The laser's hose pack runs forward over a welding robot's elbow, and something must hold it clear of the moving forearm.

Coordinates start at the elbow axis: x forward, z up, y from the middle. The elbow housing offers a machined pad at z = 191, from x = 96 to 144 and 60 mm wide, with M5 threads at x = 110 and 132, y = ±21. Up to x = 290, turning parts below reach z = 188; beyond that they reach 210. The hoses leave a box behind the elbow at about z = 350 and should be tied down at two places, 90 mm apart, ahead of x = 200.

They can pull with 100 N. Separate gussets will be welded to your part's edges. Spatter falls on it. One per robot, 300 a year.

One strip of sheet does it: a foot on the pad, an upright at x = 167, and a shelf that runs forward to x = 334. The shelf's top is at 317, a little below the hoses' exit, so they lie on it without a sharp bend and stay over 100 mm above the forearm.

The strip is as wide as the pad, 60 mm. With 100 N on the shelf's tip, pulling in the worst direction, the lever to the front screws is √(202² + 122²) = 236 mm. In 4 mm sheet, less the two holes, that gives 23,600 / 131 = 180 MPa, under the 235 of mild steel even before the gussets are on. In 3 mm it would be about 320.

Two pairs of slots, 5 × 22 mm and 90 apart, take the straps. The blank is laser-cut, bent twice with a 4 mm inside radius, and powder-coated after welding.

The model, in OpenSCAD:

```openscad
/* Hose rest. */

$fn = 96;
eps = 0.5;

M5_CLEAR = 5.5;
PAD_TOP = 191;
REST = [[102, 193], [167, 193], [167, 315], [334, 315]];  // middle line of the upright bracket
REST_WIDTH = 60;
REST_SHEET = 4;
STRAP_SLOT = [5, 17];  // diameter, travel; for the two straps of the hose pack
STRAP_SLOT_X = [205, 295];
STRAP_SLOT_Y = 20;
REST_BOLTS_X = [110, 132];
REST_BOLTS_Y = 21;


function arc(centre, r, start, end, steps = $fn / 4) =
    [for (i = [0 : steps])
        let (angle = start + (end - start) * i / steps)
        centre + r * [cos(angle), sin(angle)]];


// The section of a sheet along its middle line, bent with an inside radius of one thickness.
module strip(line, sheet) {
    half = [0, sheet / 2];
    lower = line[1] + 1.5 * sheet * [-1, 1];
    upper = line[2] + 1.5 * sheet * [1, -1];
    polygon(concat(
        [line[0] - half],
        arc(lower, 2 * sheet, -90, 0),
        arc(upper, sheet, 180, 90),
        [line[3] - half, line[3] + half],
        arc(upper, 2 * sheet, 90, 180),
        arc(lower, sheet, 0, -90),
        [line[0] + half]
    ));
}


module slot(d, travel) {
    hull()
        for (x = [-travel / 2, travel / 2])
            translate([x, 0]) circle(d = d);
}


difference() {
    rotate([90, 0, 0])
        linear_extrude(REST_WIDTH, center = true)
            strip(REST, REST_SHEET);

    // screw holes
    for (x = REST_BOLTS_X, y = [-REST_BOLTS_Y, REST_BOLTS_Y])
        translate([x, y, PAD_TOP - eps])
            cylinder(d = M5_CLEAR, h = REST_SHEET + 2 * eps);

    // strap slots
    for (x = STRAP_SLOT_X, y = [-STRAP_SLOT_Y, STRAP_SLOT_Y])
        translate([x, y, REST[3][1] - REST_SHEET])
            linear_extrude(2 * REST_SHEET)
                slot(STRAP_SLOT[0], STRAP_SLOT[1]);
}
```
